In a screwdriver's torque clutch, three pins push on a coil spring when the operator turns the setting nut. Design the part between pins and spring.

The pins are hardened, 2.5 mm thick with fully round ends, and stand on a 20.5 mm circle. The spring is 19.4 mm outside, of 2 mm wire, so 15.4 mm inside. Everything slides in a steel bore of 23.5 mm over a stroke of 8.5 mm. A spacer of 10.4 mm turns in the middle at up to 1,150 rpm and must not be touched.

The force runs from 27 N to 125 N, the latter at the top setting while the clutch slips. The bore is greased. The part must not tilt and jam, and the pins must not dig in, because that would shift the torque setting. We build 4,000 tools a year.

The pins meet this part at three points, outside the spring's wire. A flat washer would spread the force well enough, but the spring could wander on it. So I turn a 2 mm flange with a 15 mm spigot, 2 mm long, that centres the spring from inside.

The flange is 23.3 mm across. It guides the seat in the 23.5 mm bore and reaches past the pins' circle. The 12 mm hole leaves 0.8 mm all round the turning spacer.

Hardness matters most. Each pin brings up to 42 N on an end of 1.25 mm radius, which makes a contact pressure of about 4,100 MPa. Soft steel would dent there and the setting would drift. The seat is therefore of 16MnCr5, case-hardened to 58 HRC with a 0.3 mm case, far deeper than the contact, whose radius is about 0.07 mm. It is ground after hardening.

CAD program (build123d, mm):

```python
"""Spring seat."""

import math
from build123d import *

LEAD_IN, EDGE = 0.3, 0.5
SPIGOT_D = 15
SPIGOT_L = 2
SEAT_BORE = 12
SEAT_D, SEAT_T = 23.3, 2
SEAT_OUTSIDE = [(SEAT_D, 0, 0.2), (SEAT_D, SEAT_T, 0.2), (SPIGOT_D, SEAT_T), (SPIGOT_D, SEAT_T + SPIGOT_L, EDGE)]
SEAT_INSIDE = [(SEAT_BORE, 0, LEAD_IN), (SEAT_BORE, SEAT_T + SPIGOT_L, LEAD_IN)]


def contours(outside, inside):
    """The outside and the bore of a turned piece, with their chamfers drawn out."""
    ring, halves = outside + inside[::-1], ([], [])
    for k, (d, z, *chamfer) in enumerate(ring):
        half = halves[k >= len(outside)]
        if not chamfer:
            half.append((d, z))
            continue
        for d2, z2, *_ in (ring[k - 1], ring[(k + 1) % len(ring)]):
            share = chamfer[0] / math.hypot((d2 - d) / 2, z2 - z)
            half.append((d + (d2 - d) * share, z + (z2 - z) * share))
    return halves[0], halves[1][::-1]


def half_section(outside, inside=None):
    """The sketch that a turned piece is revolved from; without a bore it is solid."""
    outside, inside = contours(outside, inside or [(0, outside[0][1]), (0, outside[-1][1])])
    with BuildSketch(Plane.XZ) as section:
        Polygon(*[(d / 2, z) for d, z in outside + inside[::-1]], align=None)
    return section.sketch


with BuildPart() as part:
    revolve(half_section(SEAT_OUTSIDE, SEAT_INSIDE), Axis.Z)

result = part.part
```
